This is the module's housing: it carries every other piece and passes heat to the cage. Datum: middle (x), cage stop (y, rearward), underside (z); mm.

- Cage: 13.55 x 8.55, 47.5 behind the stop; nose within 14 wide, 10 long.
- LC plugs: ports 4.69 square for them, x ±3.125, z 4.5, catch y -5.4.
- Receptacles: 2.9 barrels, 4.4 flanges from y 6.78, 0.8 gasket squeezed to 0.6; retainer behind them, rear face y 7.74.
- Board: 11.6 wide, 1 thick, underside z 2.25; M1.6 screw and 1.2 edge notches at y 34.6.
- Host connector: 11.9 wide from y 37.1.
- Hot faces: z 7.1 at (-3.125, 11.8), z 4.15 at (0, 24.4); pads 4 square, 0.8 fitted.
- Latch: 1.3 trunnions, y -3.3, z -0.65, 90 N rearward; retaining plate below; return spring 1.4 across, y 4.4, upper end z 4.9.
- Bail: 1.35 eyes, y -7.4, z -0.6.
- Outside: 0.15 snap-on cover, 0.05 shield collar.

0 to 70 °C. 50,000 a year.

Ports, pivots, ribs and thin walls in one piece, at this volume, point to a zinc die casting, nickel plated. The bay opens downward so that one core draws it, with 1° of draft. Its side walls are 0.65 at the foot, the roof 0.95.

A front slide draws the ports. They taper 0.15° a side and are tightest, 4.70 before plating, at the inner end where the plug is guided.

Three ribs hang behind the retainer and take the plugs' push. Ledges, a screw boss and two small keys place the board. A pedestal reaches down to the chip, and shallow seats locate both thermal pads.

Under the nose, the trunnion seats' rear walls take the latch's 90 N. The bail's pins and the retaining plate's studs are cast on and staked over, which saves loose pins and screws.

Outside, the sides are sunk 0.2 for the cover, with two wedge lugs a side for it to snap over. The neck for the collar has squarer corners in front, so the band cannot slide forward.

The model, in build123d:

```python
"""Body. Zinc die casting. With staked=False its studs and the bail's pins stand as cast."""

from math import radians, tan
from build123d import *

WIDTH, HEIGHT, LENGTH = 13.55, 8.55, 47.5
EDGE_R, CORNER_R, DRAFT = 0.25, 0.3, 1
TAIL_TOP, TAIL_RAMP, TAIL_FOOT, TAIL_HEEL = 7.6, 3, 2.4, 1.2
NOSE_W, NOSE_FRONT, NOSE_DROP, NOSE_HEEL = 13.7, -9, 1.85, 0.9
NOSE_RIDGE = [(0, HEIGHT), (-4.5, 9.9), (-6.55, 10), (-6.7, 8.4), (-8, 7.9), (NOSE_FRONT, 7.3)]
BAY_W, BAY_FRONT, ROOF, REAR_WALL = 11.85, 6.1, 7.6, 0.9
OPENING_Y, OPENING_W, OPENING_ROOF, CLOSE_DRAFT = 37.1, 12.02, 6.8, 0.6  # 11.9 clear for the host's connector
BOSS_D, SCREW_Y, THREAD_D, THREAD_DEPTH = 3.3, 34.6, 1.6, 3.6
LEDGE_W, LEDGE_L, LEDGE_YS = 0.7, 3, (22.5, SCREW_Y + 0.4)
RIB_L, RIB_LEAD, RIB_FOOT, SIDE_RIB_W, MID_RIB_W = 1, 0.3, 1.4, 1.05, 1.5
PORT, PORT_PITCH, PORT_DRAFT, AXIS_Z = 4.69, 6.25, 0.15, 4.5
KEY_W, EAR_W, LEVER_W = 3.4, 4.55, 2.5
EAR_Z, KEY_Z, CATCH_Z, WINDOW_Y = 7.5, 7.8, 8.5, -0.9
CATCH_Y = -5.4
PORT_END = CATCH_Y + 8.7
BORE_D = 2.95
DROP = 0.45
PORTS = (-PORT_PITCH / 2, PORT_PITCH / 2)
COVER_T = 0.15
COVER_REAR = 39.8
COVER_TOP = 7.1
RECESS = 0.2
LUGS, SLOT_L, SLOT_H, NOTCH_H = ((8.3, 5.75), (37.3, 5.1)), 2.1, 1.5, 0.7  # each lug: y, z
LUG_WEDGE = 0.03
LUG_ROOM = 0.07
GAP = 0.1
COLLAR_T = 0.05
COLLAR_R = 0.4
COLLAR_REAR = 6.2
SLIT_Y = 3.6
NECK_STEP, NECK_R = 0.1, 0.15
NECK_FOOT = RECESS + COLLAR_T  # sunk so far that the body meets the cage before the lower fingers yield
NECK_W, NECK_H = WIDTH - 2 * NECK_STEP, HEIGHT - NECK_STEP - NECK_FOOT
COLLAR_Z = NECK_FOOT + NECK_H / 2
PIVOT_Y = -7.4
PIVOT_Z = -0.6
PIN_D = 1.25
KNUCKLE_R = 1.1
BAIL_W, BAIL_T, BAIL_LEAN, BAIL_H, BAR_L, SWING = 13.6, 0.38, 10, 11.05, 3, 90
PIN_HEAD_D, PIN_HEAD_H, PIN_HEAD_X = 1.75, 0.15, BAIL_W / 2 + 0.04  # staked over the eyes
DIMPLE_H = 0.3
DETENT = 0.2
RIDGE_R = 0.3
RIDGE_AHEAD = 0.62
CAM_X = 3.6
CAM_BACK = 2
HEEL_Z = 0.55
CAM_POCKET = -5.2
CHEEK_W = BAIL_W - 2 * BAIL_T - 0.2
KNUCKLE_X = CAM_X + 1  # room for the cams while the arms are spread over the pins
ROCK_Y = -3.3
ROCK_Z = -0.65
TRUNNION_D = 1.3
TRUNNION_L = 7.6
SILL_Z = 0.2
LATCH_T = 0.5
CHANNEL_W, CHANNEL_ROOF, CHANNEL_END = 5.9, 1.52, 5.45
CHANNEL_RISE = [(PORT_END + 0.3, 1.58), (PORT_END + 1, 1.9), (CHANNEL_END, 1.9)]  # higher behind the ports' floor
REST_W = 0.9
REST_FRONT = 0.2
REST_REAR = 1.3
REST_RAMP = 0.3
SPRING_Y = 4.4
SPRING_D = 1.4
SPRING_L = 4.4
KEEPER_W = 12
KEEPER_T = 0.3
KEEPER_Z = ROCK_Z - TRUNNION_D / 2
STUD_X = 4.7
STUD_D = 1.4
HEAD_D = 1.95
HEAD_H = 0.25
BOARD_T = 1
BOARD_Z = 2.25
BOARD_W = 11.6
BOARD_TOP = BOARD_Z + BOARD_T
KEY_D = 1.12
KEY_H = DROP - 0.05
CHIP_H = 0.9
CHIP_Y = 24.4
PAD = 4
PAD_SEAT = 0.3
PAD_GAP = 0.5
GASKET_T = 0.8
GASKET_SQUEEZE = 0.2
GASKET_Y = BAY_FRONT + AXIS_Z * tan(radians(DRAFT))
FLANGE_T = 0.5
FLANGE_Y = GASKET_Y + GASKET_T - GASKET_SQUEEZE
CAN_Y = 9
CAN_END = 14.6
CAN_D = 5.2
FORK_Y = FLANGE_Y + FLANGE_T
FORK_T = 0.46
FORK_TOP = 6
PAD_PLACES = ((0, CHIP_Y, BOARD_TOP + CHIP_H), (PORTS[0], (CAN_Y + CAN_END) / 2, AXIS_Z + CAN_D / 2))
LOW = (Align.CENTER, Align.CENTER, Align.MIN)
HIGH = (Align.CENTER, Align.CENTER, Align.MAX)
REARWARD = (Align.CENTER, Align.MIN)
BAIL_FRAME = Location((0, PIVOT_Y, PIVOT_Z), (-BAIL_LEAN, 0, 0))


def across(y):
    """The cross section at y; extruding from it runs toward the nose."""
    return Plane.XZ.offset(-y)


def make_port_cores():
    """Both LC ports: the plug's square, the key slot, the passage for its ears, the receptacle's oval bore."""
    flare = 2 * (PORT_END - NOSE_FRONT) * tan(radians(PORT_DRAFT)) + 0.01  # full size at the inner end, after plating
    with BuildPart() as cores:
        for w, low, high, end in ((PORT + flare, AXIS_Z - (PORT + flare) / 2, AXIS_Z + (PORT + flare) / 2, PORT_END),
                                  (KEY_W + flare, AXIS_Z, KEY_Z, PORT_END), (EAR_W + flare, EAR_Z, CATCH_Z, CATCH_Y)):
            with BuildSketch(across(NOSE_FRONT)):
                with Locations(*[(x, (low + high) / 2) for x in PORTS]):
                    Rectangle(w, high - low)
            extrude(amount=NOSE_FRONT - end, taper=PORT_DRAFT)
        with BuildSketch(across(PORT_END)):
            with Locations(*[(x, AXIS_Z - DROP / 2) for x in PORTS]):
                SlotCenterToCenter(DROP, BORE_D, rotation=90)
        extrude(amount=PORT_END - GASKET_Y - 0.05)
    return cores.part


def on_bail(y, z, swing=0):
    """Where a point of the bail lies in the module's side view."""
    point = (BAIL_FRAME * Rot(swing, 0, 0) * Pos(0, y, z)).position
    return point.Y, point.Z


def make_nose(staked):
    seat = BAIL_H - BAIL_T - DIMPLE_H - GAP
    stop = [on_bail(y, HEEL_Z + 0.04, SWING) for y in (KNUCKLE_R - 0.2, CAM_BACK + 0.2)]  # stops the open bail
    with BuildPart() as nose:
        with BuildSketch(Plane.YZ):
            Polygon(*NOSE_RIDGE, (NOSE_FRONT, SILL_Z), (stop[0][0], SILL_Z), (stop[1][0], CHANNEL_ROOF), (CAM_POCKET, CHANNEL_ROOF),
                    (CAM_POCKET + 0.1, -NOSE_DROP), (-NOSE_HEEL, -NOSE_DROP), (0, NOSE_HEEL - NOSE_DROP), align=None)
        extrude(amount=NOSE_W / 2, both=True)
        fillet(nose.edges().filter_by(lambda e: e.center().Z > HEIGHT and e.center().Y > NOSE_RIDGE[1][0] + 1), EDGE_R)
        # recess for the bail; its rear wall stops the shut bail
        with BuildSketch(Plane(BAIL_FRAME * Plane.XZ.location).offset(-BAR_L / 2 - 0.02)):
            Rectangle(2 * NOSE_W, 3 * BAIL_H)
            Rectangle(CHEEK_W, 2 * seat, mode=Mode.SUBTRACT)
        extrude(amount=-NOSE_FRONT, mode=Mode.SUBTRACT)
        # knuckles and pins for the bail
        with BuildSketch(Plane.YZ.offset(-CHEEK_W / 2), Plane.YZ.offset(KNUCKLE_X)):
            with Locations((PIVOT_Y, PIVOT_Z)):
                Circle(KNUCKLE_R)
            Polygon((NOSE_FRONT, SILL_Z), (NOSE_FRONT, PIVOT_Z), (NOSE_FRONT + 0.7, PIVOT_Z - KNUCKLE_R), (PIVOT_Y, PIVOT_Z - KNUCKLE_R),
                    (PIVOT_Y, PIVOT_Z + KNUCKLE_R), (NOSE_FRONT, PIVOT_Z + KNUCKLE_R), align=None)
        extrude(amount=CHEEK_W / 2 - KNUCKLE_X, dir=(1, 0, 0))
        reach = PIN_HEAD_X + (0 if staked else PIN_HEAD_H * (PIN_HEAD_D / PIN_D) ** 2)
        for side in (-1, 1):
            with Locations(Location((side * reach, PIVOT_Y, PIVOT_Z), (0, side * 90, 0))):
                Cylinder(PIN_D / 2, reach - KNUCKLE_X, align=HIGH)
                if staked:
                    Cylinder(PIN_HEAD_D / 2, PIN_HEAD_H, align=LOW)
        # detent ridge on the middle wall
        with Locations(BAIL_FRAME * Pos(0, -RIDGE_AHEAD, seat + GAP + DETENT - RIDGE_R)):
            Cylinder(RIDGE_R, PORT_PITCH - EAR_W - 0.2, rotation=(0, 90, 0))
        # windows for the plugs' ears, and slots for their levers
        for w, front in ((EAR_W, CATCH_Y), (LEVER_W, NOSE_FRONT)):
            with Locations(*[(x, front, EAR_Z) for x in PORTS]):
                Box(w, WINDOW_Y - front, 3, align=(Align.CENTER, Align.MIN, Align.MIN), mode=Mode.SUBTRACT)
        # seats of the latch cover and of the trunnions
        with Locations((0, ROCK_Y, KEEPER_Z)):
            Box(KEEPER_W + 0.2, -2 * ROCK_Y, 2, align=HIGH, mode=Mode.SUBTRACT)
            Box(TRUNNION_L + 0.2, TRUNNION_D + 0.15, TRUNNION_D + 0.15, align=LOW, mode=Mode.SUBTRACT)
    return nose.part


def make_rib(width, depth):
    """Hangs from the roof, with a lead-in on its front face."""
    with BuildPart() as rib:
        with BuildSketch():
            Rectangle(width, RIB_L, align=REARWARD)
        extrude(amount=-depth, taper=CLOSE_DRAFT)
        chamfer(rib.edges().group_by(Axis.Z)[0].sort_by(Axis.Y)[0], RIB_LEAD)
    return rib.part


staked = True

with BuildPart() as body:
    with BuildSketch(Plane.YZ):
        Polygon((COLLAR_REAR, 0), (LENGTH - TAIL_HEEL, 0), (LENGTH - 0.1, TAIL_FOOT), (LENGTH, TAIL_TOP),
                (LENGTH - TAIL_RAMP, HEIGHT), (COLLAR_REAR, HEIGHT), align=None)
    extrude(amount=WIDTH / 2, both=True)
    fillet(body.edges().filter_by(lambda e: e.center().Z > TAIL_TOP and abs(e.center().X) > 1), EDGE_R)
    # recess for the cover, a lug for each of its windows, a notch over the front lugs and a key over the rear ones
    with BuildSketch(across(COVER_REAR + GAP)):
        Rectangle(2 * WIDTH, 2 * (COVER_TOP + GAP))
        with Locations((0, RECESS)):
            RectangleRounded(WIDTH - 2 * RECESS, HEIGHT, COVER_T, align=REARWARD, mode=Mode.SUBTRACT)
    extrude(amount=COVER_REAR, mode=Mode.SUBTRACT)
    for y, z in LUGS:
        with BuildSketch(across(y)):
            with Locations((WIDTH / 2 - RECESS, z + SLOT_H / 2 - LUG_ROOM)):
                Polygon((0, LUG_WEDGE), (0, GAP + LUG_ROOM - SLOT_H), (RECESS, -0.6), (RECESS, -LUG_WEDGE), align=None)
            mirror(about=Plane.YZ)
        extrude(amount=SLOT_L / 2 - 2 * GAP, both=True)
    with Locations(*[(side * WIDTH / 2, LUGS[0][0], COVER_TOP) for side in (-1, 1)]):
        Box(2 * CORNER_R, SLOT_L, 2, align=LOW, mode=Mode.SUBTRACT)
    with Locations((0, LUGS[1][0], COVER_TOP - NOTCH_H + 2 * GAP)):
        Box(WIDTH, SLOT_L - 2 * GAP, NOTCH_H, align=LOW)
    # neck under the collar; between the rows of fingers its squarer corners keep the band from sliding forward
    for rear, radius in ((COLLAR_REAR, COLLAR_R), (SLIT_Y - 0.02, NECK_R)):
        with BuildSketch(across(rear)):
            with Locations((0, COLLAR_Z)):
                RectangleRounded(NECK_W, NECK_H, radius)
        extrude(amount=rear)
    with Locations((0, (CHANNEL_END + COLLAR_REAR) / 2, RECESS)):  # land for the cover's lap
        Box(CHANNEL_W + 2 * COLLAR_R, COLLAR_REAR - CHANNEL_END, COLLAR_T, align=LOW)
    add(make_nose(staked))
    # bay for optics and board, and opening for the host's connector
    for width, front, rear, roof, draft in ((BAY_W, BAY_FRONT, OPENING_Y - REAR_WALL, ROOF, DRAFT),
                                            (OPENING_W, OPENING_Y, LENGTH + 1, OPENING_ROOF, CLOSE_DRAFT),
                                            (BAY_W, SCREW_Y, LENGTH, BOARD_TOP + 0.5, DRAFT)):
        with BuildSketch():
            with Locations((0, front)):
                Rectangle(width, rear - front, align=REARWARD)
        extrude(amount=roof, taper=draft, mode=Mode.SUBTRACT)
    fillet(body.edges().filter_by(Axis.Y).filter_by(lambda e: round(e.center().Z, 2) in (ROOF, OPENING_ROOF)), CORNER_R)
    # screw boss, ledges and keys for the board, pedestal over the chip
    with BuildSketch(Plane.XY.offset(BOARD_TOP)):
        with Locations((0, SCREW_Y)):
            Circle(BOSS_D / 2)
        with Locations(*[(side * (BAY_W - LEDGE_W) / 2, y) for side in (-1, 1) for y in LEDGE_YS]):
            Rectangle(LEDGE_W, LEDGE_L)
    extrude(amount=ROOF - BOARD_TOP, taper=-DRAFT)
    with Locations(*[(side * BOARD_W / 2, SCREW_Y, BOARD_TOP) for side in (-1, 1)]):
        Cone(KEY_D / 2 - 0.02, KEY_D / 2, KEY_H, align=HIGH)
    pedestal = BOARD_TOP + CHIP_H + PAD_GAP
    with BuildSketch(Plane.XY.offset(pedestal)):
        with Locations((0, CHIP_Y)):
            RectangleRounded(PAD + 1.6, PAD + 1.6, 0.8)
    extrude(amount=ROOF - pedestal, taper=-2 * DRAFT)
    # three ribs that the retainer bears on
    for x, width, foot in ((-BAY_W / 2, SIDE_RIB_W, RIB_FOOT), (0, MID_RIB_W, BOARD_TOP), (BAY_W / 2, SIDE_RIB_W, RIB_FOOT)):
        with Locations((x, FORK_Y + FORK_T - (ROOF - FORK_TOP) * tan(radians(CLOSE_DRAFT)), ROOF)):
            add(make_rib(width, ROOF - foot))
    with Locations(*PAD_PLACES):  # a seat for each thermal pad
        Box(PAD + 0.2, PAD + 0.2, PAD_GAP + PAD_SEAT, align=LOW, mode=Mode.SUBTRACT)
    with Locations((0, SCREW_Y, BOARD_TOP)):
        Cylinder(THREAD_D / 2, THREAD_DEPTH, align=LOW, mode=Mode.SUBTRACT)
    add(make_port_cores(), mode=Mode.SUBTRACT)
    # channel for the latch, with chamfered rims for the collar's hooks, and the spring's pocket
    with BuildSketch(Plane.YZ):
        Polygon((CAM_POCKET, -NOSE_DROP), (CAM_POCKET, CHANNEL_ROOF), *CHANNEL_RISE, (CHANNEL_END, -NOSE_DROP), align=None)
    extrude(amount=CHANNEL_W / 2, both=True, mode=Mode.SUBTRACT)
    with BuildSketch(across(CHANNEL_END)):
        with Locations((0, NECK_FOOT)):
            Trapezoid(CHANNEL_W + 2 * COLLAR_R, COLLAR_R, 45, align=REARWARD)
    extrude(amount=CHANNEL_END, mode=Mode.SUBTRACT)
    with Locations((0, SPRING_Y, LATCH_T)):
        Cone(SPRING_D / 2 + 0.2, SPRING_D / 2 + 0.05, SPRING_L, align=LOW, mode=Mode.SUBTRACT)
    # rest for the cage's tab, standing through the latch's window
    with BuildSketch(Plane.YZ):
        Polygon((REST_FRONT, 0), (REST_REAR - REST_RAMP, 0), (REST_REAR, REST_RAMP), (REST_REAR, AXIS_Z), (REST_FRONT, AXIS_Z),
                align=None)
    extrude(amount=REST_W / 2, both=True)
    # studs for the latch cover
    shank = KEEPER_T + (0 if staked else HEAD_H * (HEAD_D / STUD_D) ** 2)
    with Locations(*[(x, ROCK_Y, KEEPER_Z - shank) for x in (-STUD_X, STUD_X)]):
        Cylinder(STUD_D / 2, shank, align=LOW)
        if staked:
            Cylinder(HEAD_D / 2, HEAD_H, align=HIGH)

result = body.part
```
